A gripper has one finger on a servo and this one, which is turned by it through gear teeth.

- Pivot: a fixed brass sleeve, ø4 x 12 long, standing on a ø7 washer and held by a screw with a ø5.5 head. Datum: sleeve axis, z = 0 on the washer.
- Mating gear: 18 teeth, module 1.1, 20°, axis 19.8 away, from z 6.2 to 11.8.
- The other finger's pad is a round of ø8.8. In the pose where its centre lies 44.2 forward of the axes and 15 from the midline, its gear has a tooth on the line of centres. The pads must meet on the midline.
- Pad force up to 1.1 N; each finger swings about 45°.
- The pad may float no more than 0.7 mm up or down.
- Dry indoor use; 200 needed a year.

The float limit settles this piece. A bore of 4.1 mm on the 4 mm sleeve leaves 0.1 mm of play. Over a gear only 5.6 mm thick that would let the pad move 0.1/5.6 x 44.5 = 0.8 mm. So I carry an 8 mm hub down to the washer. The bore is then 11.8 mm long, the pad tilts 0.4 mm up or down, and 0.2 mm of end play under the screw's head adds to that.

It is printed in PLA on its top face, with the hub upward, in fine layers for the teeth. A printed hole isn't accurate enough for that play, so the bore is drilled to size afterwards; a small lead-in helps it onto the sleeve.

The gear copies its mate's teeth, with a gap on the line of centres where the mate has a tooth. The finger bows outward round the object and ends in the same 8.8 mm round pad, so the two meet on the midline.

The part in CadQuery (millimetres):

```python
"""Idler finger, on the sleeve's axis; z = 0 here is the gear's underside, 6.2 above the washer."""

import math
import cadquery as cq

END_PLAY = 0.2
LEAD_IN = 0.4
IDLER_HUB_D = 8
IDLER_BORE = 4.1
SLEEVE_L = 12
MODULE, TEETH, PRESSURE_ANGLE, BACKLASH = 1.1, 18, 20, 0.25
FINGER_T = 5.6
FINGER_LINE = [(0, 0), (-12.5, 14), (-30.5, 16.5), (-48.5, 5.5)]
FINGER_W, FINGER_BEND = 4, 9
GROOVE_W, GROOVE_DEPTH, GROOVE_SPAN = 1.7, 1.6, (0.14, 0.83)
PAD_AT, PAD_R, PAD_HOLE = (-44.2, 5.1), 4.4, 2
FINGER_TIP = [(-46, 9.3), (-52.5, 5.4), (-47, 2.8), (-41, 6), (-38.5, 5.8), (-37.5, 11)]


def polar(r, angle):
    return r * math.cos(math.radians(angle)), r * math.sin(math.radians(angle))


def gear_outline(first_tooth):
    """Involute spur gear; each flank is one arc through its base, middle and tip points."""
    pitch = MODULE * TEETH / 2
    base, tip, root = pitch * math.cos(math.radians(PRESSURE_ANGLE)), pitch + MODULE, pitch - 1.25 * MODULE
    involute = lambda r: math.tan(math.acos(base / r)) - math.acos(base / r)
    half = lambda r: math.degrees((math.pi * MODULE / 2 - BACKLASH / 2) / (2 * pitch) + involute(pitch) - involute(r))
    middle = (base + tip) / 2
    outline = cq.Workplane("XY").moveTo(*polar(root, first_tooth - half(base)))
    for k in range(TEETH):
        a, following = first_tooth + 360 * k / TEETH, first_tooth + 360 * (k + 1) / TEETH
        outline = (
            outline.lineTo(*polar(base, a - half(base)))
            .threePointArc(polar(middle, a - half(middle)), polar(tip, a - half(tip)))
            .threePointArc(polar(tip, a), polar(tip, a + half(tip)))
            .threePointArc(polar(middle, a + half(middle)), polar(base, a + half(base)))
            .lineTo(*polar(root, a + half(base)))
            .threePointArc(polar(root, (a + following) / 2), polar(root, following - half(base)))
        )
    return outline.close()


def bowed_slot(points, span, width, height):
    """A round-ended bar along part of the finger's line; span is in fractions of its length."""
    corners = [cq.Vector(x, y, 0) for x, y in points]
    line = cq.Wire.makePolygon(corners).fillet(FINGER_BEND)
    start, end = (line.positionAt(d) for d in span)
    path = cq.Wire.makePolygon([start, *corners[1:-1], end]).fillet(FINGER_BEND)
    return cq.Workplane("XY").add(path.offset2D(width / 2)).toPending().extrude(height)


def finger_blank(side, first_tooth):
    """A gear with its bowed, grooved finger; side is 1 where the finger bows toward +y."""
    flip = lambda points: [(x, side * y) for x, y in points]
    line = flip(FINGER_LINE)
    tip = cq.Workplane("XY").polyline(flip(FINGER_TIP)).close().extrude(FINGER_T).edges("|Z").fillet(0.6)
    pad = cq.Workplane("XY").pushPoints(flip([PAD_AT]))
    groove = bowed_slot(line, GROOVE_SPAN, GROOVE_W, GROOVE_DEPTH)
    return (
        gear_outline(first_tooth)
        .extrude(FINGER_T)
        .union(bowed_slot(line, (0, 0.96), FINGER_W, FINGER_T))
        .union(tip)
        .union(pad.circle(PAD_R).extrude(FINGER_T))
        .cut(cq.Workplane("XY").pushPoints(flip([PAD_AT])).circle(PAD_HOLE / 2).extrude(FINGER_T))
        .cut(groove.translate((0, 0, FINGER_T - GROOVE_DEPTH)))
    )


hub = SLEEVE_L - END_PLAY - FINGER_T  # a long hub under the gear keeps the pad in line with the other
finger = (
    finger_blank(-1, 90 + 180 / TEETH)
    .union(cq.Workplane("XY").circle(IDLER_HUB_D / 2).extrude(-hub))
    .faces("<Z")
    .workplane(origin=(0, 0, -hub))
    .hole(IDLER_BORE)
    .faces("<Z")
    .edges(cq.selectors.RadiusNthSelector(0))
    .chamfer(LEAD_IN)
)

result = finger
```
